This plate closes the top of a six-rotor drone's hub; twenty are needed a year. Measured from its centre, six arm sockets lie under it at 265 mm radius, 60° apart, the first on x. Each has four M4 bolts, ±22 mm along the arm and ±19.5 mm across. M5 bolts pass at (±125, ±85), M4 ones at (±112, ±126) and (±151, ±58). Battery straps screw down from above at (±104, ±45), M4, with no access below. Two packs, together 172 x 200 mm, drop through the middle. Cables pass at each socket's inner end, and units beneath at (0, ±150) and (±152, 0) need reaching from above. Stick-on dampers of 14 mm sit at (±70, −127) and (±70, −189). At peak thrust each arm pushes inward on the plate with 2.5 kN. The shell leaves 330 mm radius at the arms and 280 mm between them. The air is salty.

Everything on this plate is a hole or an outline, so it is laser cut from flat 6061-T6 and anodised. The arms push inward, so buckling sets the thickness. At 2.28 mm the plate is about 3.4 times as stiff in bending as 1.52 mm sheet.

The outline is a six-pointed star. Each tip is 58 mm wide and ends 296 mm out, just past the socket bolts. Between the arms the edge sweeps in with 120 mm radii, which saves metal without a sharp notch.

The battery well is 176 x 204 mm, which leaves 2 mm round the packs. Openings of 116 x 68 and 64 x 84 mm give access to the units beneath. The cable ways are 44 mm holes at four arms and 34 x 56 mm slots at the two on x. The strap holes are 5.4 mm for pressed-in M4 clinch nuts, since nobody can hold a nut there.

The part in FreeCAD (millimetres):

```python
"""Upper hub plate."""

import math

import FreeCAD as App
import Part
from FreeCAD import Vector

CLEAR = {3: 3.4, 4: 4.5, 5: 5.5, 6: 6.6, 8: 9, 10: 11}  # ISO 273 medium
CLINCH_HOLE = 5.4
BODY_RAIL_X = 125
SADDLE_Y = 85
UPPER_PLATE_T = 2.28
HUB_R, HUB_TIP, HUB_WAIST = 296, 29, 196
SOCKET_R = 265
SOCKET_BOLTS = [(x, y) for x in (-22, 22) for y in (-19.5, 19.5)]
BATTERY = (85, 200, 93)
BATTERY_PLAY = 2
BAY = (2 * BATTERY[0] + 3 * BATTERY_PLAY, BATTERY[1] + 2 * BATTERY_PLAY, 3)  # the batteries' well
STRAP_X = 104
STRAP_Y = 45
BODY_POSTS = [(x, y) for x in (-BODY_RAIL_X, BODY_RAIL_X) for y in (-SADDLE_Y, SADDLE_Y)]
HATCH_LINE = (151, 126, 39)  # half width, half length and corner radius of the line on which the M4 holes at (±112, ±126) and (±151, ±58) lie
SHELL_SCREWS = [(side * HATCH_LINE[0], y) for side in (-1, 1) for y in (-58, 58)]
HATCH_POSTS = [(x, end * HATCH_LINE[1]) for x in (-112, 112) for end in (-1, 1)]
POWER_BOARD = (136, 66)
POWER_BOARD_AT = (0, -150)


def grid(size, at=(0, 0)):
    return [(at[0] + i * size[0] / 2, at[1] + j * size[1] / 2) for i in (-1, 1) for j in (-1, 1)]


def holes(d, spots, low, high):
    return [Part.makeCylinder(d / 2, high - low, Vector(x, y, low)) for x, y in spots]


def upright_edges(shape):
    return [e for e in shape.Edges if e.BoundBox.ZLength > 1]


def slab(size, low, high, at=(0, 0)):
    """A rounded rectangle (width, length, corner radius), extruded."""
    width, length, radius = size
    box = Part.makeBox(width, length, high - low, Vector(at[0] - width / 2, at[1] - length / 2, low))
    return box.makeFillet(radius, upright_edges(box))


def round_the_hub(points):
    spots = []
    for k in range(6):
        turn = App.Rotation(Vector(0, 0, 1), 60 * k)
        for x, y in points:
            spot = turn.multVec(Vector(x, y, 0))
            spots.append((spot.x, spot.y))
    return spots


HUB_BOLTS = round_the_hub([(SOCKET_R + x, y) for x, y in SOCKET_BOLTS])
STRAP_SCREWS = grid((2 * STRAP_X, 2 * STRAP_Y))


def hub_plate(thick):
    """The star with the battery well, the cable ways, and the holes for the sockets' bolts, the M5 bolts and the M4 ones at (±112, ±126)."""
    waist = (HUB_WAIST * math.cos(math.radians(30)), HUB_WAIST * math.sin(math.radians(30)))
    points = [Vector(x, y, 0) for x, y in round_the_hub([(HUB_R, -HUB_TIP), (HUB_R, HUB_TIP), waist])]
    star = Part.Face(Part.makePolygon(points + points[:1])).extrude(Vector(0, 0, thick))
    star = star.makeFillet(120, [e for e in upright_edges(star) if math.hypot(e.CenterOfMass.x, e.CenterOfMass.y) < HUB_R])
    star = star.makeFillet(6, [e for e in upright_edges(star) if math.hypot(e.CenterOfMass.x, e.CenterOfMass.y) > HUB_R])
    cuts = [slab(BAY, 0, thick)]
    cuts += [slab((34, 56, 10), 0, thick, (x, 0)) for x in (-213, 213)]
    cuts += holes(2 * 22, grid((196, 324)), 0, thick)  # cable ways
    cuts += holes(CLEAR[4], HUB_BOLTS + HATCH_POSTS, 0, thick)
    cuts += holes(CLEAR[5], BODY_POSTS, 0, thick)
    return star.cut(cuts)


cuts = holes(CLEAR[4], SHELL_SCREWS, 0, UPPER_PLATE_T)
cuts += holes(CLINCH_HOLE, STRAP_SCREWS, 0, UPPER_PLATE_T)
for side in (-1, 1):
    cuts.append(slab((116, POWER_BOARD[1] + 2, 12), 0, UPPER_PLATE_T, (0, side * POWER_BOARD_AT[1])))
    cuts.append(slab((64, 84, 14), 0, UPPER_PLATE_T, (side * 150, 0)))

result = hub_plate(UPPER_PLATE_T).cut(cuts)
Part.show(result)
```
